This part carries a robot along a floor track. Datum: the robot's axis, x right, y along the track, in mm.

- Above: a seat ring, 570 outside and 345 inside, joined for good. Robot screws M20 at ±180 / ±180; 8 mm dowels at −158 / −180 and 158 / 180.
- Below: four supports, x ±322 to ±422, 140 long about y ±285. Each takes four M16 screws at x ±342 and ±400, 44 either side of its middle, and two 8 mm dowels, whose holes are reamed through both pieces only after the plate has run along the track. Each carries 23 kN, or 72 kN in a hard stop, acting at x ±250.
- Drive at −400 / 525: a 306 × 220 plate that shifts sideways, on M12 screws at ±132 / 0 and ±85 from there; a 120 mm spigot passes down, and beside it hang four M12 screw heads, 18 across and 12 high, at ±51 / ±51 from there.
- A cable arm (four M10) stands front left, a grease pump (three M8) behind the robot. Grease lines go down to all four guides.
- Also on the plate: the rack's lubricating pinion, hung from an M12 hole at −374.5 / 385; the backlash adjuster, two M8 at −574 / 485 and 565; the pinion's guard, five M6 in the edges round the drive; the limit switches' bracket, two M6 from below at 372 / 500 and 590; M6 holes for cable clips, hose clips and the earth lead.
- In a hard stop a buffer, 60 across, presses on the front or rear edge at x −18 with 80 kN.
- Length at most 1,030.
- 60 a year.

One flat plate ties supports, robot and drive together, so their positions come from one piece. It is 25 mm S355, 850 × 1,030, with an ear at the rear left that reaches x −590 under the drive.

The supports' load acts 72 inside their inner edge. In a hard stop, 72 kN × 72 mm on the seat's 156 mm, 24 thick, would reach 346 MPa, S355's yield here. The plate beside the seat helps, but this needs a test.

The outline is laser-cut. After the seat ring is welded on, the plate is stress-relieved. Then the four support seats and the drive's seat are milled 1 mm deep, parallel to each other, so that the pinion stands square to its rack.

The M16 heads sink 10.5. The drive's opening is 144 × 126: sideways it leaves the spigot 12 each way for setting the backlash. Four 12 mm holes pass the grease lines.

CAD program (build123d, mm):

```python
"""Carriage plate."""

import math
from collections import namedtuple
from build123d import *

Taps = namedtuple("Taps", "d places depth out blind", defaults=((0, 0, 1), False))  # out: the way the mouths face
RIGHT, LEFT, BACK, FRONT, UP, DOWN = (1, 0, 0), (-1, 0, 0), (0, 1, 0), (0, -1, 0), (0, 0, 1), (0, 0, -1)
HANGING = (Align.CENTER, Align.CENTER, Align.MAX)
SIDES = (-1, 1)
PITCH = {5: 0.8, 6: 1, 8: 1.25, 10: 1.5, 12: 1.75, 16: 2, 20: 2.5, 24: 3} | {22: 1.5, 120: 2}  # the last two are the pump's fine threads
CLEAR = {5: 5.5, 6: 6.6, 8: 9, 10: 11, 12: 13.5, 16: 17.5}
RUN_OUT = 3  # pitches drilled past a blind thread
DRILL_POINT = 118
DOWEL_D = 8
OFFSET = 18  # the robot's axis lies so far right of the track's middle, from which RACK_BACK_X is measured
RAIL_GAUGE = 500
TOOTH_PITCH = 10
RACK_PITCH_LINE = 26
RACK_BACK_X = -305
PINION_TEETH = 32
PINION_R = PINION_TEETH * TOOTH_PITCH / math.tau
FOAM_TEETH = 16
FOAM_Y = 385
FOAM_R = FOAM_TEETH * TOOTH_PITCH / math.tau
CAR_T = 25
CAR_W, CAR_FRONT, CAR_REAR, CAR_R, CAR_HOLE_D = 850, -390, 640, 15, 250
EAR_LEFT, EAR_FRONT = -590, 410
ROBOT_BOLTS = [(s * 180, t * 180) for s in SIDES for t in SIDES]
ROBOT_DOWELS = [(s * 158, s * 180) for s in SIDES]
ROBOT_THREAD = 20
SADDLE_Y = 285
SADDLE_L = 140
SADDLE_LET_IN = 1
SADDLE_STEP = 72
SADDLE_SEAT_R = 7
SADDLE_BOLTS = [(x, t * 44) for x in (92, 150) for t in SIDES]
SADDLE_DOWELS = [(92, 18), (150, -18)]
CAR_BORE_D, CAR_BORE_DEPTH = 26, 10.5  # for DIN 6912 M16 low heads
CAR_BOLTS, CAR_DOWELS = ([(s * (RAIL_GAUGE / 2 + x), t * SADDLE_Y + s * y) for s in SIDES for t in SIDES for x, y in holes] for holes in (SADDLE_BOLTS, SADDLE_DOWELS))
DRIVE_X, DRIVE_Y = RACK_BACK_X - RACK_PITCH_LINE - PINION_R - OFFSET, (EAR_FRONT + CAR_REAR) / 2
FOAM_X = DRIVE_X + PINION_R - FOAM_R
OPENING_W, OPENING_L, OPENING_R = 144, 126, 10  # through the ear
MOUNT_SEAT_W, MOUNT_SEAT_L, MOUNT_LET_IN = 324, 248, 1  # milled in the ear, parallel to the saddle seats
MOUNT_BOLTS = [(s * 132, y) for s in SIDES for y in (-85, 0, 85)]
ADJUSTER_X = -574
ADJUSTER_BOLT_Y = 40
GUARD_PLAY = 1
FLOOR_W = 230
FLOOR_SCREW_PITCH = 150
FLOOR_X = EAR_LEFT + GUARD_PLAY + FLOOR_W / 2
GUARD_FRONT_SCREW, GUARD_SIDE_SCREWS = 82, (40, 190)
EDGE_Z = 12  # height of the tapped holes in the carriage plate's edges
ARM_X = -405
ARM_Y = -212
ARM_BOLTS = [(-6, -63), (66, -63), (66, 6), (0, 64)]
BUNDLE_CLIP_Y, REAR_CLIP_X = (0, 280), (-200, 350)  # on the rear edge: signal cable, switch leads
EARTH_CAR_Y = -50
HANGER_X = 332
HANGER_Y = 545
HANGER_BOLTS = [(t * 45, 40) for t in SIDES]
LUBE_X = 46
LUBE_Y = 570
LUBE_BOLTS = [(x, 33) for x in (-95, 0, 95)]
HOSE_HOLE_D = 12
HOSE_X = 372
HOSE_Y = 180
SIDE_HOLE_PITCH = 90
HOSE_CLIPS = [(-260, 298, 155), (260, 298, 25), (-HOSE_X, -SIDE_HOLE_PITCH, 180), (HOSE_X, -SIDE_HOLE_PITCH, 0)]  # screw, and the way from the hose to it
CAR_TAPS = [
    Taps(ROBOT_THREAD, [(x, y, CAR_T) for x, y in ROBOT_BOLTS], CAR_T),
    Taps(12, [(round(DRIVE_X) + x, DRIVE_Y + y, CAR_T) for x, y in MOUNT_BOLTS] + [(FOAM_X, FOAM_Y, CAR_T)], CAR_T),
    Taps(10, [(ARM_X + x, ARM_Y + y, CAR_T) for x, y in ARM_BOLTS], CAR_T),
    Taps(8, [(LUBE_X + x, LUBE_Y + y, CAR_T) for x, y in LUBE_BOLTS] + [(ADJUSTER_X, DRIVE_Y + t * ADJUSTER_BOLT_Y, CAR_T) for t in SIDES], CAR_T),
    Taps(8, [(s * x, -283, CAR_T) for s in SIDES for x in (162, 260)] + [(x, y, CAR_T) for x in (-230, -184) for y in (556, 598)], CAR_T),  # spare, for the user's fittings
    Taps(6, [(s * HOSE_X, y, CAR_T) for s in SIDES for y in (0, SIDE_HOLE_PITCH)], CAR_T),  # spare
    Taps(6, [(x, y, CAR_T) for x, y, _ in HOSE_CLIPS], 12, UP, True),
    Taps(8, [(s * x, CAR_FRONT, EDGE_Z) for s in SIDES for x in (154, 320)], 14, FRONT, True),  # spare
    Taps(6, [(EAR_LEFT + GUARD_FRONT_SCREW, EAR_FRONT, EDGE_Z)], 12, FRONT, True),
    Taps(6, [(EAR_LEFT, EAR_FRONT + y, EDGE_Z) for y in GUARD_SIDE_SCREWS] + [(-CAR_W / 2, y, EDGE_Z) for y in (EARTH_CAR_Y, *BUNDLE_CLIP_Y)], 12, LEFT, True),
    Taps(6, [(x, CAR_REAR, EDGE_Z) for x in (*REAR_CLIP_X, *[FLOOR_X + s * FLOOR_SCREW_PITCH / 2 for s in SIDES])], 12, BACK, True),
    Taps(6, [(HANGER_X + out, HANGER_Y + y, 0) for y, out in HANGER_BOLTS], 12, DOWN, True),
]


def at(x, y, z, out=UP, along=None):
    """A place whose z axis points out and whose x axis points along."""
    return Plane((x, y, z), along or (BACK if out in (LEFT, RIGHT) else RIGHT), out).location


def tap(rows):
    """Cuts tapped holes, plain at the major diameter; under a blind one lies the tap drill's run-out and point."""
    for row in rows:
        with Locations([at(*place, row.out) for place in row.places]):
            Cylinder(row.d / 2, row.depth, align=HANGING, mode=Mode.SUBTRACT)
            if row.blind:
                core, drilled = (row.d - PITCH[row.d]) / 2, row.depth + RUN_OUT * PITCH[row.d]
                Cylinder(core, drilled, align=HANGING, mode=Mode.SUBTRACT)
                with Locations((0, 0, -drilled)):
                    Cone(0, core, core / math.tan(math.radians(DRILL_POINT / 2)), align=HANGING, mode=Mode.SUBTRACT)


def pierce(d, places):
    """Round holes in the sketch."""
    with Locations(list(places)):
        Circle(d / 2, mode=Mode.SUBTRACT)


def saddle_seats():
    """Middle, width and length of the four machined seats under the plate; they run out through its edges."""
    inner, outer = RAIL_GAUGE / 2 + SADDLE_STEP - 8, CAR_W / 2 + 8
    return [(s * (inner + outer) / 2, t * SADDLE_Y) for s in SIDES for t in SIDES], outer - inner, SADDLE_L + 16


half = CAR_W / 2
seats, seat_w, seat_l = saddle_seats()
with BuildPart() as plate:
    with BuildSketch() as outline:
        Polygon((-half, CAR_FRONT), (half, CAR_FRONT), (half, CAR_REAR), (EAR_LEFT, CAR_REAR), (EAR_LEFT, EAR_FRONT), (-half, EAR_FRONT), align=None)
        fillet(outline.vertices(), CAR_R)
        Circle(CAR_HOLE_D / 2, mode=Mode.SUBTRACT)
        with Locations((round(DRIVE_X), DRIVE_Y)):
            RectangleRounded(OPENING_W, OPENING_L, OPENING_R, mode=Mode.SUBTRACT)
        pierce(HOSE_HOLE_D, [(s * HOSE_X, t * HOSE_Y) for s in SIDES for t in SIDES])
        pierce(DOWEL_D, CAR_DOWELS + ROBOT_DOWELS)
    extrude(amount=CAR_T)
    with BuildSketch(), Locations(seats):
        RectangleRounded(seat_w, seat_l, SADDLE_SEAT_R)
    extrude(amount=SADDLE_LET_IN, mode=Mode.SUBTRACT)
    with BuildSketch(Plane.XY.offset(CAR_T)), Locations((round(DRIVE_X), DRIVE_Y)):
        RectangleRounded(MOUNT_SEAT_W, MOUNT_SEAT_L, SADDLE_SEAT_R)
    extrude(amount=-MOUNT_LET_IN, mode=Mode.SUBTRACT)
    with Locations([(x, y, CAR_T) for x, y in CAR_BOLTS]):
        CounterBoreHole(CLEAR[16] / 2, CAR_BORE_D / 2, CAR_BORE_DEPTH)
    tap(CAR_TAPS)

result = plate.part
```
